Design the carrier under a toddler bench's deck; 100,000 a year. Datum: floor at mid-width; x right, y back, z up, mm.

- Bosses above end at z 95. Screws, 2.9: (-72,-57.3), (-40,30), (86,-24), (53,-27), (53,-13), (53,3).
- Close the lower half-bearings of six 4 mm sprung pins at z 99.5. Tips and directions: (-58.5,-26.5) 135°, (-14.4,-29.2) 140°, (-58.1,17.1) 120°, (-8,9.3) 140°, (43.8,-41) and (75.8,-41) -30°.
- Hold a leaf switch 19 behind each tip, and one at (-88,18).
- Let blocks about 40 across fall through at (-45,-40), (-1.5,-40), (-45,2), (-1.5,2).
- Let two nails' feet, 18.6 across, slide through at (37,-5) and (69,-5), with the rocker's 4 mm arms between them.
- Guide two turning bolts' hubs, 12.4 across, at (37,-37) and (69,-37).
- Carry a rocker's 4 mm journals, along y at (53,-5,88): 220 N down.
- Hold a board, 155 x 19.4 x 1.2, upright: front at y -62.3, centre z 83.1.
- Click into a drawer rail's notch, 1.3 deep, at (-69,-37), z 52 to 54.5.
- Take a cover's screws at (-74,6), (-23,-55), (48,-54), z 73.4.
- Back the cover's two runners, floors at z 56.6, at (-70,-48), (-70,-26), (70,-48), (70,-26): they keep the open drawer's rim down.

The job is many small supports at fixed places, so one ABS moulding holds them all. A 2 mm plate lies against the bosses, from z 95 down to 93. Half-bearings rise from it and everything else hangs from it, so the mould opens straight up and down.

The rocker's journals drop into two slotted ribs from above. Each rib takes 110 N on two legs of about 2.4 x 2 mm: 110 / 9.6 = 11 MPa. The screws at y -13 and 3 stand 8 mm either side of the pivot and carry that load up.

The drawer's catch is a leg 2 mm thick at its tip and about 41 mm long. It bends 1.3 mm to leave the notch, at a strain of about 0.3 %, which ABS can repeat. Its flanks slope at 35 degrees, so the drawer clicks both ways. Pockets with a screw pilot beside them locate the leaf switches.

The part in CadQuery (millimetres):

```python
"""Frame."""

import math
import cadquery as cq

WALL, SHELL, THIN = 2.0, 2.2, 1.6  # usual wall; deck and tub; ribs and small pieces
DRAFT, LEAST = 1.0, 0.55  # degrees: outside faces; ribs and bores
PLAY = 0.4  # on the diameter of a journal
LARGE, SMALL = (2.9, 2.35, 5.8, 3.2, 6.4), (2.2, 1.8, 4.6, 2.5, 5.0)
PILOT_IN = 0.7  # a boss is cored this far into its wall, against sink marks
BELT = 71
LEDGE = BELT + SHELL
DRAWER_W = 134
DRAWER_RAIL = 52
DRAWER_RIM = 54.5
RAIL_OUT = 2
CATCH_Y, CATCH_T, CATCH_IN, CATCH_LOW = -37, 2, 1.3, DRAWER_RAIL + 0.3  # a springy leg of the frame clicks into the drawer's left rail
LEG_X, LEGS = 70, (-48, -26)  # the frame's legs stand in two runners of the cover, which keep the open drawer's rim down
RUNNER_LOW = DRAWER_RIM + 0.5
PIN_Z = 99.5
PIN_D = 4
PIN_COLLAR, PIN_SPRING, PIN_SEAT, PIN_END, PIN_RIB = 7, 8.2, 15.2, 18.2, 1.5
PIN_LEAD = (0.8, 1.3)  # a slope on each of its two ribs squeezes the spring as the pin is pressed in
LEAF_BLOCK = (3.2, 5, 4.5)
LEAF_REACH = 15
LEAF_AT, LEAF_EAR, LEAF_SEAT = PIN_END + 0.8, 4, (1.5, 3.1)  # it closes after 0.85 of the pin's stroke; its screw, and the faces of its ear
WHEEL_VALLEY = 7.9
WHEEL_HUB = 12.4
BLOCK_ROOM = 0.5
WELL_END = 95
BLOCKS = {"round": [(0, 0, 18.7)],
          "square": [(x * 10, y * 10, 6.8) for x, y in ((1, -1), (1, 1), (-1, 1), (-1, -1))],
          "triangle": [(16, -13.5, 4), (0, 14.5, 4), (-16, -13.5, 4)],
          "heart": [(0, -10, 8.2), (5, -1, 12.2), (8.5, 7, 11.2), (0, 20.5, -4.3), (-8.5, 7, 11.2), (-5, -1, 12.2)]}
WELLS = {"square": (-45, -40), "round": (-1.5, -40), "heart": (-45, 2), "triangle": (-1.5, 2)}
WELL_PINS = {"square": (-13.5, 13.5, 135), "round": (-12.9, 10.8, 140), "heart": (-13.1, 15.1, 120), "triangle": (-6.5, 7.3, 140)}  # a block pushes its pin back 1.4 to 2.4
FRAME_LOW = WELL_END - WALL
FRAME_SCREWS = [(-72, -57.3), (-40, 30), (86, -24)]
COVER_TOP = LEDGE + 0.2
COVER_POSTS = [(-74, 6), (-23, -55), (48, -54)]
PEG_X, PEG_HALF, NAIL_Y, BOLT_Y, BOLT_PIN_WAY = 53, 16, -5, -37, -30
PLATE_SCREWS = [(PEG_X, NAIL_Y + y) for y in (-22, -8, 8)]  # two stand close by the rocker's pivot
PEGS = (PEG_X - PEG_HALF, PEG_X + PEG_HALF)
NAIL_SLEEVE = 19
ROCKER_Z = 88
ROCKER_PIN = 4
ROCKER_FORK = 3.4
SAW_KEY = (-88, -37)
BOARD_RIBS = (-23, 37)
STRIP_BOARD = (155, 19.4, 1.2)
STRIP_Y = -62.3
STRIP_Z = 83.1
SAW_X = SAW_KEY[0]
SAW_PIVOT = (14, 123)
TAIL = 2.5
TAIL_GAP = 1.5


def polar(r, angle, at=(0, 0)):
    return at[0] + r * math.cos(math.radians(angle)), at[1] + r * math.sin(math.radians(angle))


def turned(point, angle):
    return polar(math.hypot(*point), math.degrees(math.atan2(point[1], point[0])) + angle)


def rectangle(w, h, x=0, y=0, angle=0):
    """The corners of a rectangle round (x, y)."""
    corners = [turned((i * w / 2, j * h / 2), angle) for i, j in ((-1, -1), (1, -1), (1, 1), (-1, 1))]
    return [(x + u, y + v) for u, v in corners]


def span(x0, x1, y0, y1):
    return [(x0, y0), (x1, y0), (x1, y1), (x0, y1)]


def belt(circles, grow=0):
    """The outline that runs anticlockwise round circles (x, y, r); a negative r is a hollow bend."""
    circles = [(x, y, r + grow if r else 0) for x, y, r in circles]
    if len(circles) == 1:
        x, y, r = circles[0]
        return cq.Wire.makeCircle(r, cq.Vector(x, y, 0), cq.Vector(0, 0, 1))
    runs = []
    for (x, y, r), (u, v, s) in zip(circles, circles[1:] + circles[:1]):
        normal = math.degrees(math.atan2(v - y, u - x) - math.acos((r - s) / math.hypot(u - x, v - y)))
        runs.append((polar(r, normal, (x, y)), polar(s, normal, (u, v)), normal))
    edges = []
    for (x, y, r), before, after in zip(circles, runs[-1:] + runs, runs):
        if r:
            sweep_angle = (after[2] - before[2]) % math.copysign(360, r)
            middle = polar(r, before[2] + sweep_angle / 2, (x, y))
            edges.append(cq.Edge.makeThreePointArc(cq.Vector(*before[1]), cq.Vector(*middle), cq.Vector(*after[0])))
        edges.append(cq.Edge.makeLine(cq.Vector(*after[0]), cq.Vector(*after[1])))
    return cq.Wire.assembleEdges(edges)


def outline(corners, grow=0):
    """A polygon through corners (x, y) or (x, y, radius), grown all round."""
    points = [cq.Vector(c[0], c[1]) for c in corners]
    if sum(a.cross(b).z for a, b in zip(points, points[1:] + points[:1])) < 0:
        return outline(corners[::-1], grow)
    circles = []
    for corner, before, at, after in zip(corners, points[-1:] + points, points, points[1:] + points[:1]):
        a, b = (at - before).normalized(), (after - at).normalized()
        way = math.copysign(1, a.cross(b).z)
        r = way * max(corner[2] + way * grow, 0) if corner[2:] else 0
        centre = at + cq.Vector(-a.y - b.y, a.x + b.x) * ((r - grow) / (1 + a.dot(b)))
        circles.append((centre.x, centre.y, r))
    return belt(circles)


def drafted(plans, z0, z1, angle=DRAFT):
    """The polygons at z0, extruded to z1 and narrowing by the draft angle."""
    inset = abs(z1 - z0) * math.tan(math.radians(angle))
    solids = []
    for corners in plans:
        ends = [outline(corners).translate(cq.Vector(0, 0, z0)), outline(corners, -inset).translate(cq.Vector(0, 0, z1))]
        solids.append(cq.Solid.makeLoft(ends, True))
    return cq.Workplane().newObject(solids)


def rib(plans, tip, root):
    """Ribs or posts that have the given size at their tip, and thicken toward their root."""
    return drafted(plans, tip, root, -LEAST)


def discs(d, spots, z0, z1, angle=LEAST):
    """Round posts or bores of diameter d at z0, narrowing toward z1."""
    high, way = abs(z1 - z0), math.copysign(1, z1 - z0)
    end = d / 2 - high * math.tan(math.radians(angle))
    return cq.Workplane().newObject(
        [cq.Solid.makeCone(d / 2, end, high, cq.Vector(x, y, z0), cq.Vector(0, 0, way)) for x, y in spots])


def pin_ribs(axis, root):
    """For a sprung pin along X, two ribs with half bearings; the piece opposite has the other halves."""
    tip = axis - 0.05
    slope, high = PIN_LEAD
    mouth = [(PIN_COLLAR - slope, tip), (PIN_COLLAR, tip - high), (PIN_SEAT, tip - high), (PIN_SEAT + slope, tip)]
    bearing = cq.Workplane("YZ", origin=(0, 0, axis))
    return (
        rib([span(PIN_COLLAR - PIN_RIB, PIN_COLLAR - 0.03, -3.2, 3.2), span(PIN_SEAT + 0.03, PIN_SEAT + PIN_RIB, -3.2, 3.2)], tip, root)
        .combine()
        .cut(cq.Workplane("XZ").polyline(mouth).close().extrude(4, both=True))
        .cut(bearing.circle((PIN_D + PLAY) / 2).extrude(PIN_SPRING, both=True))
        .cut(bearing.circle(1.2).extrude(PIN_END, both=True))
    )


def leaf_nests(leaves, grow=0):
    return [rectangle(LEAF_BLOCK[0] + 2 * grow, LEAF_BLOCK[1] + 2 * grow, x, y, way) for x, y, way in leaves]


def leaf_screws(leaves):
    return [polar(LEAF_EAR, way, (x, y)) for x, y, way in leaves]


SORTER_PINS = [(WELLS[name][0] + x, WELLS[name][1] + y, way) for name, (x, y, way) in WELL_PINS.items()]
BOLT_PINS = [(*polar(WHEEL_VALLEY, BOLT_PIN_WAY, (x, BOLT_Y)), BOLT_PIN_WAY) for x in PEGS]
DECK_LEAVES = [(*polar(LEAF_AT, way, (x, y)), way) for x, y, way in SORTER_PINS + BOLT_PINS]
DECK_LEAVES.append((SAW_X, SAW_PIVOT[0] + TAIL + TAIL_GAP, 90))
NAILS, BOLTS = [(x, NAIL_Y) for x in PEGS], [(x, BOLT_Y) for x in PEGS]


def well_plan(name, grow=0):
    """The outline of a well, at the top of the frame."""
    return belt(BLOCKS[name], BLOCK_ROOM + grow).translate(cq.Vector(*WELLS[name], WELL_END))


def catch_plan():
    """The section of the drawer's catch; its flanks rise at 35 degrees."""
    face = CATCH_IN - DRAWER_W / 2 - RAIL_OUT
    side = [(face, 4), (face - CATCH_IN, 5.85), (face - CATCH_T, 5.85)]
    return [(x, CATCH_Y + y) for x, y in side] + [(x, CATCH_Y - y) for x, y in side[::-1]]


def cross(length, width, r, x=0, y=0):
    arm = [(length / 2, -width / 2, 0.45 * width), (length / 2, width / 2, 0.45 * width), (width / 2, width / 2, r)]
    corners = [(*turned(c[:2], 90 * k), c[2]) for k in range(4) for c in arm]
    return [(x + u, y + v, s) for u, v, s in corners]


def make_frame():
    """Closes the pins' bearings, and carries the leaf switches, the rocker, the slider's board, the drawer's catch, and the legs that back the cover's runners."""
    seat = PIN_Z - LEAF_REACH - LEAF_SEAT[0]
    rim = [(-80, -64.2, 0.6), (95, -64.2, 3), (95, -57, 1), (100, -52.5, 1), (100, -44, 2), (91, -42, 2), (91, -15, 4), (84, 11, 4), (26, 11, 4), (12, 24, 4),
           (-14, 24, 2), (-34, 36, 3), (-62, 42, 3), (-76, 42, 3), (-76, 26, 2), (-95, 26, 3), (-95, 10, 3), (-80, -4, 4)]
    end, behind = STRIP_BOARD[0] / 2 + 0.3, STRIP_Y + STRIP_BOARD[2] + 0.25
    frame = drafted([rim], WELL_END, FRAME_LOW)

    bearings = pin_ribs(PIN_Z, WELL_END)
    for x, y, way in SORTER_PINS + BOLT_PINS:
        frame = frame.union(bearings.rotate((0, 0, 0), (0, 0, 1), way).translate((x, y, 0)))

    # tongues that close the notches, and carry the sorter's pins close to their tips
    for name, (x, y, way) in zip(WELL_PINS, SORTER_PINS):
        wall = cq.Solid.extrudeLinear(well_plan(name, THIN - 0.1), [well_plan(name, 0.15)], cq.Vector(0, 0, PIN_Z - WELL_END))
        tongue = drafted([rectangle(9, 4.5, *polar(3, way, (x, y)), way)], WELL_END, PIN_Z - PIN_D / 2 - 0.15, 3)
        frame = frame.union(tongue.intersect(cq.Workplane(obj=wall)))

    # screw bosses, cored down into the wall that they stand on
    frame = frame.union(discs(LARGE[2], COVER_POSTS, COVER_TOP, FRAME_LOW + 0.3, -LEAST))
    frame = frame.cut(discs(LARGE[1], COVER_POSTS, COVER_TOP, FRAME_LOW + PILOT_IN))

    # holders of the slider's board
    holder = [(end - 2.8, STRIP_Y - 1.55), (end + 1.5, STRIP_Y - 1.55), (end + 1.5, behind + 1.4), (end - 2.8, behind + 1.4),
              (end - 2.8, behind), (end, behind), (end, STRIP_Y - 0.25), (end - 2.8, STRIP_Y - 0.25)]
    board = [holder, [(-x, y) for x, y in holder]] + [span(x - 0.7, x + 0.7, behind, behind + 4) for x in BOARD_RIBS]
    frame = frame.union(rib(board, STRIP_Z - 6, FRAME_LOW))

    frame = frame.union(rib([catch_plan()], CATCH_LOW, FRAME_LOW))
    frame = frame.union(drafted(leaf_nests(DECK_LEAVES, 1.6), FRAME_LOW, seat, LEAST))
    frame = frame.union(discs(SMALL[2], leaf_screws(DECK_LEAVES), FRAME_LOW, seat))

    for k in (-1, 1):
        legs = [cross(4.8, 1.3, 0.6, k * LEG_X, y) for y in LEGS]
        frame = frame.union(rib(legs, RUNNER_LOW + THIN + 0.1, FRAME_LOW))
        frame = frame.union(rib([rectangle(9.2, 2, PEG_X, NAIL_Y + k * ROCKER_FORK)], ROCKER_Z - 6, FRAME_LOW))
        cheeks = [span(PEG_X + j * 3.3, PEG_X + j * 4.5, NAIL_Y + k * ROCKER_FORK, NAIL_Y + k * 13) for j in (-1, 1)]
        frame = frame.union(rib(cheeks, ROCKER_Z - 2, FRAME_LOW))

    # openings in the plate
    for name in WELLS:
        frame = frame.cut(cq.Workplane(obj=cq.Solid.extrudeLinear(well_plan(name, 0.05), [], cq.Vector(0, 0, -WALL))))
    for d, spots in ((WHEEL_HUB + PLAY, BOLTS), (NAIL_SLEEVE + 2, NAILS), (LARGE[3], FRAME_SCREWS + PLATE_SCREWS)):
        frame = frame.cut(cq.Workplane("XY", origin=(0, 0, WELL_END)).pushPoints(spots).circle(d / 2).extrude(-WALL))
    frame = frame.cut(cq.Workplane("XY", origin=(PEG_X, NAIL_Y, WELL_END)).rect(2 * PEG_HALF, 4.6).extrude(-WALL))

    # the rocker's bearing, open to the top
    slot = belt([(PEG_X, ROCKER_Z, (ROCKER_PIN + 0.3) / 2), (PEG_X, WELL_END + 1, 2.4)])
    slot = cq.Workplane(obj=cq.Solid.extrudeLinear(slot, [], cq.Vector(0, 0, 10)))
    frame = frame.cut(slot.rotate((0, 0, 0), (1, 0, 0), 90).translate((0, NAIL_Y + 5, 0)))

    frame = frame.cut(rib(leaf_nests(DECK_LEAVES, 0.15), seat, WELL_END))
    return frame.cut(discs(SMALL[1], leaf_screws(DECK_LEAVES), seat, FRAME_LOW - 1))


result = make_frame()
```
